The ends of a toy first-aid case are 0.2 mm board, 96 mm wide and 150 mm high, with sharp edges and soft corners that need covering. Bindings on the front and back faces add 1 mm on each side, and their edges are to be hidden too. From the case's floor and the end's middle: a press stud 10 mm across sits 121 mm up, and holds an 18 mm wide strap that runs up over the top edge with its inside 1.0 mm off the board. The case is flown by a small aircraft, so every gram counts. 200,000 pieces a year.

The piece only covers and cushions, and it must weigh next to nothing. Self-adhesive foam, die-cut flat, does that: 98 x 150 less 91 x 143 mm, at 1 mm thick, is 1.7 cm³, a fraction of a gram.

The strap settles the thickness. At 1 mm the foam just fills the gap under it, so the strap lies flat and is backed where it crosses the edge.

The outside is 98 mm wide, to cover the edges of the bindings on front and back. The band is 3.5 mm wide, so 2.5 mm of it still sticks to the board at the sides. Its inner edge stays 20 mm above the press stud. The outer corners have a radius of 0.5 mm and the inner ones 1 mm, where a tear would start.

CAD program (CadQuery, mm):

```python
"""End frame. The binding round an end."""

import cadquery as cq

CASE_D = 98
CASE_H = 150
RIM_T = 1
RIM_W = 3.5


def rounded(inset, r):
    """A plate with rounded corners, inset from the outline of the end."""
    return (
        cq.Workplane("XY", origin=(0, CASE_H / 2, 0))
        .rect(CASE_D - 2 * inset, CASE_H - 2 * inset)
        .extrude(RIM_T)
        .edges("|Z")
        .fillet(r)
    )


rim = rounded(0, 0.5).cut(rounded(RIM_W, 1))

result = rim
```
